After winding, each stator slot of a motor has to be closed so that no wire can slip into the air gap or touch a bare tooth. From the motor's axis, the slot's mouth is 2.4 mm wide out to 53.5 mm, then opens to full width at 54.5 mm. An insulating liner covers both flanks from there outward; its inner faces are 4.4 mm apart at 54.5 mm and 5.1 mm apart at 58.5 mm. The liner is 73 mm long and the steel 68 mm. We ask for at least 2 mm of surface path from copper to steel, at 283 V and 130 °C, in 216,000 slots a year.

A flat strip would close the mouth, but wire lying at its edge would be a fraction of a millimetre from the tooth. A channel cures that. Its bridge rests behind the slot's shoulders at 54.5 mm, and its legs run 4 mm outward inside the liner. Along the slot, a path from copper to tooth must go round the end of a leg and back, which makes 4 mm of surface.

The legs spread from 4.4 to 5.1 mm over their outsides, so they lie flat on the liner. The wall is 0.5 mm, with a 0.3 mm radius inside each crease: enough to push in lengthwise, and little loss of copper room.

The section is constant, so it is cut to length from class F polyester-film channel. At 73 mm it ends flush with the liner, 2.5 mm past the steel at each end.

CAD program (CadQuery, mm):

```python
"""Slot wedge. A channel whose legs lie inside the liner: 4 mm of creepage from copper to tooth."""

import math
import cadquery as cq

STACK_L = 68
SLOTS = 36
TOOTH_W = 4.6
SLOT_TOP_R = 54.5
LINER_T, LINER_CUFF, WEDGE_T, WEDGE_LAP, WEDGE_CREASE, SLOT_PLAY = 0.25, 2.5, 0.5, 4, 0.3, 0.03


def rise(length, angle):
    return length * math.tan(math.radians(angle))


def slot_half(r, inset=0):
    """Half a slot's width at r; the teeth have parallel flanks."""
    return rise(r, 180 / SLOTS) - TOOTH_W / 2 - inset


def mirrored(corners):
    return corners + [(u, -v) for u, v in corners[::-1]]


LINER_L = STACK_L + 2 * LINER_CUFF
LINED = SLOT_PLAY + LINER_T


def wedge_side(depth):
    """From the wedge's bridge to the end of one leg, at a depth into its wall."""
    bridge, end = SLOT_TOP_R + depth, SLOT_TOP_R + WEDGE_LAP
    return [(bridge, slot_half(bridge, LINED + depth)), (end, slot_half(end, LINED + depth))]


WEDGE = mirrored(wedge_side(WEDGE_T) + wedge_side(0)[::-1])

result = (
    cq.Workplane("XY")
    .polyline(WEDGE)
    .close()
    .extrude(LINER_L)
    # creases inside the channel, then outside
    .edges("|Z and >>X[1]")
    .fillet(WEDGE_CREASE)
    .edges("|Z and <X")
    .fillet(WEDGE_CREASE + WEDGE_T)
)
```
